A tongue on the inside end of a quarter-turn door handle. It holds a pair of cabinet doors shut and pulls them onto their foam seal.

- Spindle: ends in an 8 mm square, 4.8 mm long, under a 12 mm round shoulder, with an M5 thread in its end.
- Catch: the inner face of a 1.5 mm sheet mullion. Its edge is 43 mm from the spindle's axis. With the doors shut, the spindle's shoulder lies 0.1 mm behind that face.
- A rib stands on the mullion's inner face, 62 mm from the axis. The tongue must stay short of it.
- Seal: 4.5 mm thick when free, 3 mm when shut, so the doors start at least 1.5 mm out.
- Motion: 90 degrees by hand, several times a week.
- Surroundings: extracted chemical cabinet, possible corrosive vapour.
- Quantity: 20 a year.

The tongue must pass behind the mullion while the doors still stand 1.5 mm out, then draw them in. I laser-cut it from 5 mm 304 sheet, which stands the vapour, and grind two ramps on it.

Each ramp falls 3.5 mm from a 4 mm land in the middle to the edge. The rounded corner of the tip goes in first, and where it passes the mullion's edge it lies 2.6 mm below the land. With the doors 1.5 mm out the land stands 1.4 mm proud of the mullion's inner face, so the corner slips behind the sheet with about 1.2 mm to spare for a sagging door, and the land holds it shut. With a ramp on both edges the tongue can swing in from either side.

It reaches 56 mm from the axis. That is 13 mm behind the mullion and 6 mm short of the rib.

The hole is 8.1 mm square, so the spindle drives it without a key. At 5 mm the cam is 0.2 mm thicker than the square is long, so an M5 screw clamps the cam itself and not the spindle's end. The tongue is 18 mm wide.

The model, in build123d:

```python
"""Handle cam."""

from build123d import *

CUT = Mode.SUBTRACT


def pair(half, middle=0):
    return middle - half, middle + half


CAM_T = 5
CAM_SQUARE = 8
CAM_RAMP = 3.5
CAM_W, CAM_LAND, CAM_REACH = 18, 4, (30, 56)


def block(xs, ys, zs, mode=Mode.ADD):
    with Locations((sum(xs) / 2, sum(ys) / 2, sum(zs) / 2)):
        Box(abs(xs[1] - xs[0]), abs(ys[1] - ys[0]), abs(zs[1] - zs[0]), mode=mode)


def outline(points, plane=Plane.XY):
    """A polygon; a third number rounds that corner."""
    with BuildSketch(plane) as sketch:
        corners = [point[:2] for point in points]
        area = sum(a[0] * b[1] - a[1] * b[0] for a, b in zip(corners, corners[1:] + corners[:1]))
        Polygon(*(corners if area > 0 else corners[::-1]), align=None)
        for u, v, radius in (point for point in points if len(point) > 2):
            fillet(sketch.vertices().sort_by_distance((u, v, 0))[0], radius)
    return sketch.sketch


def prism(points, span, plane=Plane.XY, mode=Mode.ADD):
    extrude(outline(points, plane.offset(span[0])), span[1] - span[0], dir=plane.z_dir, mode=mode)


def rectangle(us, vs, radius=None):
    return [(u, v, radius) if radius else (u, v) for u, v in ((us[0], vs[0]), (us[1], vs[0]), (us[1], vs[1]), (us[0], vs[1]))]


def cam_blank(reach):
    with BuildPart() as blank:
        prism(rectangle((-CAM_W / 2, reach), pair(CAM_W / 2), 6), (-CAM_T, 0))
        block(pair(CAM_SQUARE / 2 + 0.05), pair(CAM_SQUARE / 2 + 0.05), (-CAM_T, 0), CUT)
    return blank.part


reach = CAM_REACH[1]

blank = cam_blank(reach)
with BuildPart() as cam:
    add(blank)
    for side in (-0.5, 0.5):  # ramps that draw the door onto its seal
        prism([(side * CAM_LAND, 0), (side * CAM_W, 0), (side * CAM_W, -CAM_RAMP)], (-CAM_W, reach), Plane.YZ, CUT)

result = cam.part
```
